Inside a rubber track, steel and aluminium frame plates run above the belt's drive lugs. When a stone lifts the belt, the lugs must meet this piece and not the plates' edges.
- Heights above ground: lug tips 50, plate edges 68, undersides of the 30 mm axles 87.
- Axles, forward from the robot's middle: -221, -51, 119, 289. The rear axle slides and comes forward to -433 at its front.
- A tensioner block, 25 long, hangs to 89.5 at -362.
- The piece lies against a plate's inner face. The lug row reaches at least 34 mm in from there.
- Lugs pass in both directions at up to 15 km/h.
- Worst hit: 2 kN upward at one spot.
- Sand, no grease; 160 a year.

The strip has to slide on rubber without grease, which suits acetal. I rout it from 10 mm plate, a flat outline with drilled screw holes. A laser can set acetal alight, and the fumes hold formaldehyde.

Its lower edge is at 58: 8 mm above the lugs, so it doesn't rub in normal running, and 10 below the plates. The top lies 0.2 under the axles, which take the push of a hit near them. It runs from -420, clear of the sliding axle, to 320, past the axle at 289. Both ends rise as 40 mm ramps, since lugs arrive from either direction.

Four M6 screws hold it to the plate: three midway between the fixed axles, and one under the tensioner block. The longest free length is 141, from that screw to the first axle. There 2 kN gives 70 Nm on a section 10 x 29, about 51 MPa. That is fair for a rare hit only. The rear tip stands less, but the wheels beside it hold the belt down.

The model, in FreeCAD:

```python
"""Wear strip. Lies inside a frame plate and up against the axles; its ends are ramps.
Drawn lying flat: x is forward from the robot's middle, y is the height above ground, z the thickness."""

import math

import FreeCAD as App
import Part
from FreeCAD import Vector

CLEAR = {3: 3.4, 4: 4.5, 5: 5.5, 6: 6.6, 8: 9, 10: 11, 12: 13.5}  # ISO 273 medium
BELT_T = 10
CLEAT_H = 20
WHEEL_R = 72
ROAD_PITCH = 170
AXLE_Z = CLEAT_H + BELT_T + WHEEL_R
REAR_AXLE, FRONT_AXLE = (-458, AXLE_Z), (498, 155)
AXLES = [REAR_AXLE, *[(-221 + k * ROAD_PITCH, AXLE_Z) for k in range(4)], FRONT_AXLE]
FRAME_LOW = 68
JACK_X = -362
STRIP_X, STRIP_LOW, STRIP_T, STRIP_SCREW_Z = (-420, 320), 58, 10, 77  # wear strips meet the lugs before the plates' edges can
STRIP_SCREWS = [(x, STRIP_SCREW_Z) for x in (JACK_X, *[axle[0] + ROAD_PITCH / 2 for axle in AXLES[1:4]])]
AXLE_D = 30


def outline(corners):
    """A closed face through corners (u, v, radius)."""
    points = [Vector(u, v, 0) for u, v, _ in corners]
    arcs = []
    for i, (_, _, radius) in enumerate(corners):
        p = points[i]
        back = (points[i - 1] - p).normalize()
        ahead = (points[(i + 1) % len(points)] - p).normalize()
        half = back.getAngle(ahead) / 2
        run = radius / math.tan(half)
        middle = p + (back + ahead).normalize() * (radius / math.sin(half) - radius)
        arcs.append((p + back * run, middle, p + ahead * run))
    edges = []
    for arc, following in zip(arcs, arcs[1:] + arcs[:1]):
        edges.append(Part.Arc(*arc).toShape())
        edges.append(Part.LineSegment(arc[2], following[0]).toShape())
    return Part.Face(Part.Wire(edges))


def pierce(sheet, spots, d, reach=12):
    """Cuts round holes square through the sheet that lies near the XY plane."""
    return sheet.cut([Part.makeCylinder(d / 2, 2 * reach, Vector(x, y, -reach)) for x, y in spots])


(rear, front), top = STRIP_X, AXLE_Z - AXLE_D / 2 - 0.2
strip = outline([(rear, top, 3), (rear, FRAME_LOW + 4, 3), (rear + 40, STRIP_LOW, 40), (front - 40, STRIP_LOW, 40), (front, FRAME_LOW + 4, 3), (front, top, 3)]).extrude(Vector(0, 0, STRIP_T))
strip = pierce(strip, STRIP_SCREWS, CLEAR[6])

result = strip
Part.show(result)
```
